Four motor leads come up through the middle of a robot's turntable and need something to be tied to before they reach their plugs. The turntable swings at up to 160°/s.

Datum: the turntable's axis for x and y, and the machined mounting pad for z = 0. The pad runs from x = -36 to 28 and y = 34 to 80, and has M6 threads at (-12, 55) and (14, 55). The harness layout asks for tie points near x = -8 and x = 48 at z = 85, and near x = 13 at z = 151, all at y = 70 to 85. Allow 20 N on any tie.

Two leads, 14 and 7 mm thick, cross y = 77 between x = -28 and x = -5, above z = 130. Keep clear of them. A motor's flange ends at x = -40. Make it for 300 robots a year, in a dusty shop.

The ties all lie near one upright plane, so an angle of sheet steel suits: a foot on the pad and an upright at y = 75 to 80. It is 5 mm S235, laser-cut, bent once and powder-coated. The foot starts at x = -22, 18 mm from the motor's flange.

The upright is 86 mm wide up to z = 108. Above that a tongue from x = 2 to 24 goes on to z = 170 and carries the high tie. The step leaves the crossing leads free, with 7 mm between the thicker one and the tongue. At the other end a low lug leans out to x = 92.

Each tie point is a slot, 5 × 15 mm, for a cable tie.

The foot runs on past the pad to x = 70, so only the 50 mm of the bend that stands over the pad is counted. There, 20 N on each tie gives 20 × (141 + 75 + 75) N mm on 208 mm³, or 28 MPa. The swinging leads won't tire it. Two 6.6 mm holes take the M6 screws, 12 mm clear of the bend.

The part in CadQuery (millimetres):

```python
"""Harness bracket."""

import math
import cadquery as cq


def polar(radius, angle, centre=(0, 0)):
    return centre[0] + radius * math.cos(math.radians(angle)), centre[1] + radius * math.sin(math.radians(angle))


def grid(us, vs):
    return [(u, v) for u in us for v in vs]


CLEAR = {3: 3.4, 4: 4.5, 5: 5.5, 6: 6.6, 8: 9, 10: 11, 12: 13.5, 16: 18}
BRACKET_SCREWS = grid((-12, 14), [55])
HARNESS_BRACKET = (-22, 70, 44, 70, 5)
HARNESS_POST = [(70, 14, 2), (92, 14, 3), (86, 42, 30), (64, 53, 3), (64, 108, 6), (24, 108, 3), (24, 170, 6), (2, 170, 6), (2, 108, 3), (-22, 108, 6)]
TIE_SLOTS = [(x, z + 5) for x, z in ((-8, 80), (48, 80), (13, 146))]

x0, x1, y0, y1, t = HARNESS_BRACKET
bend = (y1, 2 * t)

# foot and quarter bend
foot = (
    cq.Workplane("YZ", origin=(x0, 0, 0))
    .moveTo(y0, 0)
    .lineTo(y1, 0)
    .threePointArc(polar(2 * t, -45, bend), (y1 + 2 * t, 2 * t))
    .lineTo(y1 + t, 2 * t)
    .threePointArc(polar(t, -45, bend), (y1, t))
    .lineTo(y0, t)
    .close()
    .extrude(x1 - x0)
    .edges("|Z")
    .fillet(3)
)

# upright post
back = cq.Workplane("XZ", origin=(0, y1 + 2 * t, 0))
post = (
    back.polyline([(x0, 2 * t), (x1, 2 * t)] + [(x, z) for x, z, _ in HARNESS_POST])
    .close()
    .extrude(t)
)
for x, z, radius in HARNESS_POST:
    post = post.edges("|Y").edges(cq.selectors.NearestToPointSelector((x, y1 + 1.5 * t, z))).fillet(radius)

slots = back.pushPoints(TIE_SLOTS).slot2D(15, 5, 90).extrude(t)
screws = cq.Workplane("XY").pushPoints(BRACKET_SCREWS).circle(CLEAR[6] / 2).extrude(t)

result = foot.union(post).cut(slots).cut(screws)
```
